- Last housing of a painting robot's arm. It tilts ±145° and holds the motor that turns the tool.
- Datum: where tilt axis and tool axis cross.
- Forearm fork: cheeks 73 apart; free radius 90 behind.
- Left: reducer output, Ø40, face 33 out, eight M3 on Ø27. Its screws go in from inside.
- Right: bearing 30 x 37 x 4, from 27 to 31 out; lip seal 30 x 40 x 4 outside it.
- Front: motor adapter, Ø68 with a Ø55 x 2 spigot, 44 ahead, six M3 on Ø61.
- Motor: 40 square, from 42 ahead to 42 behind. Leads 4 thick lie beside it and leave through the bearing.
- A cable reel keys in there with two fingers, 8 wide.
- Rear lid: 68 x 52, M3 at ±30, ±14.
- Mastering gauge, for the tilt's zero: one Ø5 pin goes in on top, 20 to the right; the other in the forearm's right cheek, 43 to the right.
- Loads: 5 kg, 34 N m peak. 300 a year.

The wrist sits at the end of the arm, so it is aluminium: an A356 sand casting with a straight core, milled at its fits, tumbled and painted.

The body is 69 mm wide, which leaves 2 mm to each cheek. One pocket, 50 x 45 mm, runs right through from front to back. The motor fills 40 mm of the width, and the 5 mm beside it take the leads. Open at both ends, the pocket gives a simple core, and the cutter and the reducer's screws can get in. Top and bottom swell round the tilt axis and taper to the tail, so the body swings clear behind.

On the left, 8 mm of wall lies under the reducer's screws. On the right, the bearing leaves only a 1.5 mm web beside the pocket. It has a slot for the leads, a narrower one, 9 mm wide, that keys the reel's fingers, and holes for the hex key that drives the reducer screws opposite.

The model, in CadQuery:

```python
"""Wrist body."""

import math
import cadquery as cq


def side(x, way):
    """A face that looks right (way 1) or left (-1)."""
    return cq.Plane(origin=(x, 0, 0), xDir=(0, way, 0), normal=(way, 0, 0))


def ahead(y, way):
    """A face that looks forward (way 1) or back (-1)."""
    return cq.Plane(origin=(0, y, 0), xDir=(-way, 0, 0), normal=(0, way, 0))


def tan(angle):
    return math.tan(math.radians(angle))


DRAFT, STOCK = 1.2, 2  # castings: draft angle, machining stock
LEAD = 0.5  # lead-in chamfer of seats and spigots
PLAY = 0.04
RING_PLAY = 0.03
M3, M3_PITCH, M3_CLEAR = 3, 0.5, 3.4
POINT, JIG_POINT = 140, 118  # drill points
J5_OUT_D, J5_OUT_PCD, J5_OUT_COUNT = 40, 27, 8
J6_PCD, J6_COUNT = 61, 6
BEARING5_OD, SEAL5_OD = 37, 40
REEL_TUBE_H = 16
FINGER_W = 8
FINGER_NECK = 20
WRIST_X, WRIST_Y0, WRIST_Y1, WRIST_R, WRIST_TAIL, WRIST_EDGE = 34.5, -48, 44, 40, 29, 5
WRIST_POCKET, WRIST_WEB = (50, 45, 6.5), 1.5  # width, height, corner radius; what is left of the wall behind the J5 bearing
WRIST_SLOTS = (32, REEL_TUBE_H, 6), (FINGER_W + 1, FINGER_NECK + 0.4, 2)  # in that web, for the leads and for the reel's fingers
J5_OUT_X = -33
J6_SPIGOT = (55, 2)
WEB_TOP, WEB_D = WRIST_POCKET[0] / 2 + WRIST_WEB, 35  # the web stands back from the inner ring
ZERO_D, ZERO_DEPTH = 5, 7
TAP_DEPTH = 7


def turned(profile):
    """A solid of revolution through (diameter, z) points."""
    return (
        cq.Workplane("XZ")
        .polyline([(d / 2, z) for d, z in profile])
        .close()
        .revolve(360, (0, 0, 0), (0, 1, 0))
        .val()
    )


def bore(plane, *steps):
    """A stepped bore, each step (diameter, depth) with its lead-in."""
    profile, top = [(0, 0)], 0
    for d, depth in steps:
        profile += [(d + 2 * LEAD, -top), (d, -top - LEAD), (d, -depth)]
        top = depth
    return cq.Workplane(obj=turned([*profile, (0, -top)]).moved(plane.location))


def wrist_outline(longer=0):
    slope = (WRIST_TAIL - WRIST_R - 3) / WRIST_Y0
    corners = [
        (WRIST_Y1 + longer, WRIST_X),
        (26, WRIST_X),
        (0, WRIST_R + 3),
        (WRIST_Y0 - longer, WRIST_TAIL - longer * slope),
    ]
    points = [*corners, *((y, -z) for y, z in corners[::-1])]
    return (
        cq.Sketch()
        .polygon([*points, points[0]])
        .vertices(">>X[-2]")
        .fillet(30)
        .reset()
        .vertices(">Y or <Y")
        .fillet(36)
        .reset()
    )


# the casting, drawn to both sides of the parting plane x = 0
longer = STOCK + (WRIST_X + STOCK) * tan(DRAFT)
body = (
    cq.Workplane("YZ")
    .placeSketch(wrist_outline(longer))
    .extrude(WRIST_X + STOCK, taper=DRAFT)
    .mirror("YZ", union=True)
)
body = body.edges().filter(
    lambda e: abs(e.Center().x) > WRIST_X and abs(e.Center().z) > 1
).fillet(WRIST_EDGE)

# machined faces
body = body.intersect(
    cq.Workplane("XY")
    .box(2 * WRIST_X, WRIST_Y1 - WRIST_Y0, 200)
    .translate((0, (WRIST_Y0 + WRIST_Y1) / 2, 0))
)

# pocket from end to end
width, height, r = WRIST_POCKET
body = body.cut(
    cq.Workplane("XY")
    .box(width, WRIST_Y1 - WRIST_Y0 + 2, height)
    .edges("|Y")
    .fillet(r)
    .translate((0, (WRIST_Y0 + WRIST_Y1) / 2, 0))
)

# seats of the J5 output, the J5 seal and bearing, and the J6 spigot
body = body.cut(bore(side(-WRIST_X, -1), (J5_OUT_D + PLAY, WRIST_X + J5_OUT_X)))
body = body.cut(bore(side(WRIST_X, 1), (SEAL5_OD, 3), (BEARING5_OD + RING_PLAY, 7.5)))
body = body.cut(bore(ahead(WRIST_Y1, 1), (J6_SPIGOT[0] + PLAY, J6_SPIGOT[1] + 0.5)))

# web behind the bearing, with its slots
body = body.cut(cq.Workplane(side(WEB_TOP, 1)).circle(WEB_D / 2).extrude(12))
for w, h, r in WRIST_SLOTS:
    body = body.cut(
        cq.Workplane("YZ").rect(w, h).extrude(WRIST_X).edges("|X").fillet(r)
    )

# J5 output screws
body = body.cut(
    cq.Workplane("YZ", origin=(J5_OUT_X, 0, 0))
    .polarArray(J5_OUT_PCD / 2, 180 / J5_OUT_COUNT, 360, J5_OUT_COUNT)
    .circle(M3_CLEAR / 2)
    .extrude(9)
)

# for the key of the J5 output screws
key_angle = math.radians(67.5)
body = body.cut(
    cq.Workplane(side(WEB_TOP, 1))
    .rarray(J5_OUT_PCD * math.cos(key_angle), J5_OUT_PCD * math.sin(key_angle), 2, 2)
    .circle(M3_CLEAR / 2)
    .extrude(-WRIST_WEB - 1)
)

# Threads stand at their major diameter.
pilot, pilot_depth = M3 - M3_PITCH, TAP_DEPTH + 3 * M3_PITCH
tap = turned([
    (0, 0),
    (M3, 0),
    (M3, -TAP_DEPTH),
    (pilot, -TAP_DEPTH),
    (pilot, -pilot_depth),
    (0, -pilot_depth - pilot / 2 / tan(POINT / 2)),
])
body = body.cut(
    cq.Workplane(ahead(WRIST_Y1, 1))
    .polarArray(J6_PCD / 2, 0, 360, J6_COUNT)
    .eachpoint(lambda loc: tap.moved(loc), True)
)
body = body.cut(
    cq.Workplane(ahead(WRIST_Y0, -1))
    .rarray(60, 28, 2, 2)
    .eachpoint(lambda loc: tap.moved(loc), True)
)

# Two of these lie side by side across a joint; the two pins of the mastering gauge go in only at its zero
zero_hole = turned([
    (0, 0),
    (ZERO_D, 0),
    (ZERO_D, -ZERO_DEPTH),
    (0, -ZERO_DEPTH - ZERO_D / 2 / tan(JIG_POINT / 2)),
])
body = body.cut(cq.Workplane(obj=zero_hole).translate((20, 0, WRIST_R + 2)))

result = body
```
